Driven by a screw with up to 210 N, this carriage (400 a year) lifts a furnace's sprung ram 155 mm between rubber stops 175 apart. With x = y = 0 on the ram's axis and y rearward, it holds two bushes, Ø14 x 20, at x ±32, and at y 28 a bronze nut, Ø20 with a 44 x 20.4 x 5 flange underneath and M4 screws at x ±16; a Ø4 cross pin, 11 mm above the underside, ties it to a piston inside the ram. The ram, a Ø24.88 tube guided elsewhere, passes through and carries a forward Ø6 striker that reaches 5.5 above the underside, a switch plunger at x −54.9, y −14.9 must meet the underside, and there is room from y −20 to 60.

175 mm between the stops less 155 of travel leaves exactly 20 mm of thickness, which is also the bushes' length. The push acts 28 mm off the rods. That is 1.4 times the guided length, while bronze at a friction of 0.15 would jam only beyond about 3.3.

I mill it from 6061-T6, with the bores for ram and bushes in one set-up. The ram already has its own guide, so its passage is 25.2 mm, 0.16 clear a side. The nut has a 20.5 bore and a loose pocket, and finds its own place on the screw before it is tightened.

The body is 88 x 36 mm, which leaves 5 mm outside each bush, with a 54 mm wide nose round the nut. About 5 mm of metal between ram and nut holds the pin's far end. A 3 mm ledge reaches out over the switch, and an 8 x 6 notch lets the striker in from below.

The model, in FreeCAD:

```python
"""Carriage."""

import FreeCAD as App
import Part
from FreeCAD import Vector


def grid(xs, ys):
    return [(x, y) for x in xs for y in ys]


def row(pitch, count):
    return [pitch * (k - (count - 1) / 2) for k in range(count)]


def at_z(points, z):
    return [Vector(x, y, z) for x, y in points]


UP = Vector(0, 0, 1)
DOWN = Vector(0, 0, -1)
AFT = Vector(0, 1, 0)
CLEARANCE = {3: 3.4, 4: 4.5, 5: 5.5, 6: 6.6}
BREAK = 0.4
DRIVE_Z = 24
DRIVE_T = 10
DRIVE_W = 88
DRIVE_TOP = DRIVE_Z + DRIVE_T
ROD_BUSH_D = 14
RODS = grid(row(64, 2), (0,))
BUFFER_T = 3
CARRIAGE_Z, CARRIAGE_T, CARRIAGE_DEPTH, CARRIAGE_NOSE_W, CARRIAGE_NOSE_Y = DRIVE_TOP + BUFFER_T, 20, 36, 54, 43
LEDGE_L, LEDGE_W, LEDGE_T, MILLED_R = 16, 12, 3, 6
RAM_D = 25
RAM_PASSAGE_D = RAM_D + 0.2  # the ram floats in the carriage, which only keeps it from leaning far
CROSS_PIN_D = 4
CROSS_PIN_Z = 48
STRIKER_NOTCH = (8, 6)
SCREW_Y = 28
LEAD_NUT_D, LEAD_NUT_FLANGE_L, LEAD_NUT_FLANGE_T, LEAD_NUT_XS = 20, 44, 5, row(32, 2)
LEAD_NUT_BORE, LEAD_NUT_POCKET, LEAD_NUT_COUNTERBORE = LEAD_NUT_D + 0.5, (LEAD_NUT_FLANGE_L + 1, LEAD_NUT_D + 1), (8, 4)


def holes(shape, places, along, d, depth):
    """The shape with a hole from each place, going along the given way."""
    for place in places:
        shape = shape.cut(Part.makeCylinder(d / 2, depth, place, along))
    return shape


def break_rims(shape, places, d):
    """The shape with the top rims of its holes of diameter d chamfered."""
    for place in places:
        shape = shape.cut(Part.makeCone(d / 2, d / 2 + BREAK, BREAK, place - UP * BREAK))
    return shape


def slot(length, width, height, centre):
    """An upright slot-shaped solid, with its length along X."""
    r = width / 2
    x = length / 2 - r
    wire = Part.Wire([
        Part.LineSegment(Vector(-x, -r, 0), Vector(x, -r, 0)).toShape(),
        Part.Arc(Vector(x, -r, 0), Vector(x + r, 0, 0), Vector(x, r, 0)).toShape(),
        Part.LineSegment(Vector(x, r, 0), Vector(-x, r, 0)).toShape(),
        Part.Arc(Vector(-x, r, 0), Vector(-x - r, 0, 0), Vector(-x, -r, 0)).toShape(),
    ])
    return Part.Face(wire).extrude(UP * height).translated(centre)


carriage = Part.makeBox(DRIVE_W, CARRIAGE_DEPTH, CARRIAGE_T, Vector(-DRIVE_W / 2, -CARRIAGE_DEPTH / 2, 0))
nose = Part.makeBox(CARRIAGE_NOSE_W, CARRIAGE_NOSE_Y, CARRIAGE_T, Vector(-CARRIAGE_NOSE_W / 2, 0, 0))
carriage = carriage.fuse(nose).removeSplitter()
corners = [e for e in carriage.Edges
           if abs(e.BoundBox.ZLength - CARRIAGE_T) < 0.001 and e.CenterOfMass.y > 0]
carriage = carriage.makeFillet(MILLED_R, corners)

# The ledge strikes the lower limit switch
ledge = Part.makeBox(LEDGE_L, LEDGE_W, LEDGE_T, Vector(-DRIVE_W / 2 - LEDGE_L, -CARRIAGE_DEPTH / 2, 0))
carriage = carriage.fuse(ledge).removeSplitter()
ledge_corner = Vector(-DRIVE_W / 2, LEDGE_W - CARRIAGE_DEPTH / 2, LEDGE_T / 2)
carriage = carriage.makeFillet(MILLED_R, [e for e in carriage.Edges
                                          if (e.CenterOfMass - ledge_corner).Length < 0.001])

carriage = holes(carriage, [Vector(0, 0, 0)], UP, RAM_PASSAGE_D, CARRIAGE_T)
carriage = holes(carriage, at_z(RODS, 0), UP, ROD_BUSH_D, CARRIAGE_T)
carriage = break_rims(carriage, [Vector(0, 0, CARRIAGE_T)], RAM_PASSAGE_D)
carriage = break_rims(carriage, at_z(RODS, CARRIAGE_T), ROD_BUSH_D)
carriage = carriage.cut(Part.makeBox(STRIKER_NOTCH[0], CARRIAGE_DEPTH, STRIKER_NOTCH[1],
                                     Vector(-STRIKER_NOTCH[0] / 2, -CARRIAGE_DEPTH, 0)))
carriage = holes(carriage, [Vector(0, SCREW_Y, 0)], UP, LEAD_NUT_BORE, CARRIAGE_T)
carriage = carriage.cut(slot(*LEAD_NUT_POCKET, LEAD_NUT_FLANGE_T, Vector(0, SCREW_Y, 0)))
carriage = holes(carriage, at_z(grid(LEAD_NUT_XS, (SCREW_Y,)), 0), UP, CLEARANCE[4], CARRIAGE_T)
carriage = holes(carriage, at_z(grid(LEAD_NUT_XS, (SCREW_Y,)), CARRIAGE_T), DOWN, *LEAD_NUT_COUNTERBORE)
carriage = holes(carriage, [Vector(0, -CARRIAGE_DEPTH / 2, CROSS_PIN_Z - CARRIAGE_Z)], AFT,
                 CROSS_PIN_D, CARRIAGE_DEPTH / 2 + SCREW_Y)

result = carriage.removeSplitter()
Part.show(result)
```
